When a pipette's button is pressed past the end of delivery, a 2 mm rod lands on this part and drives the air cylinder beneath it 3.5 mm down. Heights start at the cylinder head's top face, on which the part stands: a recess there, 2.26 mm across and 1.1 mm deep, holds an O-ring (0.8 mm inside, 0.8 mm cord) round the 0.9 mm piston wire, which is fed in blind from above; a second O-ring (2.8 mm inside, 0.6 mm cord) seals the part to a 4 mm bore, parallel from −3.8 to 1.2 mm and widening above by 0.019 mm per mm; the rod lands at 8.9 mm, and a spacer tube, 2.4 mm inside and 3.8 mm outside, stands at 9.2 mm. We need 40,000 a year, for up to 9 N from the rod, greased seals and steam at 121 °C.

One small tube has to lead the wire in, take the rod's push and hold two seals. PVDF bears the steam and slides well. It is injection moulded in an unsplit cavity, so no parting line crosses the seal faces.

- **Top:** a funnel narrows from 2.3 mm to 1.3 mm and catches the wire. The rod settles in it where it is 2 mm wide, 0.3 mm down, and is centred there.
- **Bore:** 1.1 mm at the foot, 0.1 mm a side round the wire.
- **Foot:** a bead reaches 0.35 mm into the recess. That leaves 1.1 − 0.35 = 0.75 mm for a 0.8 mm cord, so the ring can't shuttle with the wire.
- **Spigot:** 3 mm across and 0.8 mm high. The gap to the bore is (4 − 3) / 2 = 0.5 mm, which squeezes the 0.6 mm cord by 17%.

The outside grows from 3.85 to 4.01 mm with its draft, and keeps nearly 0.04 mm a side at full travel. A notch 0.5 mm deep sinks the gate mark below the spacer's seat.

CAD program (CadQuery, mm):

```python
"""Guide tube. A funnel leads the wire in and seats the rod; the bead at the foot clamps the piston's O-ring."""

import math
import cadquery as cq

DRAFT = 0.55
LEAN = math.tan(math.radians(DRAFT))
GATE_POCKET = 0.5  # sinks the gate's vestige below the spacer's seat
HEAD_D = 3.85
SEAL_BEAD = 0.35
GUIDE_LENGTH, GUIDE_SPIGOT, GUIDE_SPIGOT_D, GUIDE_BORE, FUNNEL_D, FUNNEL_SLOPE = 9.2, 0.8, 3, 1.1, 2.3, 0.5
GAP = 0.2

hole, spigot, top = GUIDE_BORE / 2, GUIDE_SPIGOT_D / 2, GUIDE_LENGTH
throat = hole + LEAN * top
guide = (
    cq.Workplane("XZ")
    .polyline([
        (hole, 0),
        (hole + 0.1, -SEAL_BEAD),
        (hole + 0.35, -SEAL_BEAD),
        (hole + 0.45, 0),
        (spigot, 0),
        (spigot, GUIDE_SPIGOT),
        (HEAD_D / 2, GUIDE_SPIGOT),
        (HEAD_D / 2 + LEAN * (top - GUIDE_SPIGOT), top),
        (FUNNEL_D / 2, top),
        (throat, top - (FUNNEL_D / 2 - throat) / FUNNEL_SLOPE),
    ])
    .close()
    .revolve(360, (0, 0, 0), (0, 1, 0))
)

pocket_x = FUNNEL_D / 2 + GAP
pocket = (
    cq.Workplane("XY")
    .box(3 - pocket_x, 1, GATE_POCKET, centered=(False, True, False))
    .translate((pocket_x, 0, top - GATE_POCKET))
)

result = guide.cut(pocket)
```
